We need the fixed half of the electromagnet that closes a motor starter, 100,000 a year. Measure heights down from the plane where the armature lands, and distances out from the centre of the middle pole.

The armature is an E, 16 mm deep, with a 14 mm middle pole and outer poles from 20.5 to 28.5 mm out. The coil has 3,300 turns on 220 V, 50 Hz, at up to 110%. Its former has a 16.4 x 14.4 mm bore, rests on the yoke 13.3 mm down and reaches 20 mm out. Rubber cushions, 11 mm out, carry the underside at 21.3 mm down. Base ribs stand 8.2 mm to either side, from 4 to 18 mm out, with end stops at 28.7 mm.

Each outer pole takes a shading ring, 1.2 mm thick. Its inner bar, 1.5 mm wide and centred 23.2 mm out, can be spread with a punch.

Remanence must not hold the armature once the supply fails.

An alternating flux would drive eddy currents through solid iron, so the core is a stack of 32 sheets of M400-50A, each 0.5 mm thick. They are stamped to one E outline, riveted, and ground on the poles to 57 x 21.3 mm.

At 242 V the middle pole, 14 x 16 = 224 mm², peaks at 242 / (4.44 x 50 x 3,300 x 224e-6) = 1.47 T. Each outer pole takes half that flux through 8 x 16 mm, so 1.29 T. It runs higher only over short lengths, at the rivet holes and ring slots.

The middle pole is ground 0.2 mm lower than the outer two. They meet the armature first, and the gap left at the centre keeps remanence from holding it.

Five 2.6 mm holes take the rivets, three in the yoke and one in each outer pole. The middle pole has none, because a rivet head would not fit the former's 0.2 mm clearance.

A dovetail slot across each outer pole, 1.7 mm at the mouth and 2.1 mm at the root, locks the ring's spread bar. At 1.6 mm deep it keeps the ring 0.4 mm below the face.

The part in FreeCAD (millimetres):

```python
"""Core. Z points up, and the armature lands at Z = 30; Y runs outward from the centre of the middle pole."""

import FreeCAD as App
import Part
from FreeCAD import Vector

BOTH = (1, -1)
REMANENCE_GAP = 0.2
STACK, YOKE, MID_LEG, LEG_Y, POLE_Z = 16, 8, 7, (20.5, 28.5), 30
CUSHION = (12, 3.5, 3)
CUSHION_Z = 6.2
SQUEEZE = 0.5
CORE_Z = CUSHION_Z + CUSHION[2] - SQUEEZE
RING_Y = LEG_Y[0] + 2.7
RING_Z = POLE_Z - 1.6
RING_MOUTH = 1.7
RING_ROOT = 2.1
RIVET_D, RIVET_PLAY, RIVET_Y, POLE_RIVET = 2.5, 0.1, sum(LEG_Y) / 2, 5.5
CORE_RIVETS = [(0, CORE_Z + YOKE / 2), *[(s * RIVET_Y, z) for z in (CORE_Z + YOKE / 2, POLE_Z - POLE_RIVET) for s in BOTH]]


def flip(points, su, sv):
    return [(su * u, sv * v) for u, v in points]


def mirrored(points, middle=0):
    """A whole outline from its right half."""
    return [(middle + u, v) for u, v in points + flip(points, -1, 1)[::-1]]


def pad(outline, start, end):
    """Extrudes a list of corners (y, z) along X from start to end."""
    corners = [Vector(start, y, z) for y, z in outline]
    face = Part.Face(Part.makePolygon(corners + corners[:1]))
    return face.extrude(Vector(end - start, 0, 0))


def e_stack(back, pole, middle, rivets):
    """An E of sheets with its back, its outer poles and its middle pole at these heights."""
    yoke = back + YOKE
    half = [(LEG_Y[1], back), (LEG_Y[1], pole), (LEG_Y[0], pole), (LEG_Y[0], yoke), (MID_LEG, yoke), (MID_LEG, middle)]
    stack = pad(mirrored(half), -STACK / 2, STACK / 2)
    for y, z in rivets:
        stack = stack.cut(Part.makeCylinder((RIVET_D + RIVET_PLAY) / 2, 2 * STACK, Vector(-STACK, y, z), Vector(1, 0, 0)))
    return stack


def dovetail(y, z, height):
    """Section of a shading ring's slot, from its root up to this height."""
    top = RING_ROOT - (RING_ROOT - RING_MOUTH) * height / (POLE_Z - RING_Z)
    return mirrored([(RING_ROOT / 2, z), (top / 2, z + height)], y)


stock = 0

core = e_stack(CORE_Z, POLE_Z + stock, POLE_Z - REMANENCE_GAP + stock, CORE_RIVETS)
for s in BOTH:
    core = core.cut(pad(dovetail(s * RING_Y, RING_Z, POLE_Z + stock - RING_Z), -STACK, STACK))

result = core
Part.show(result)
```
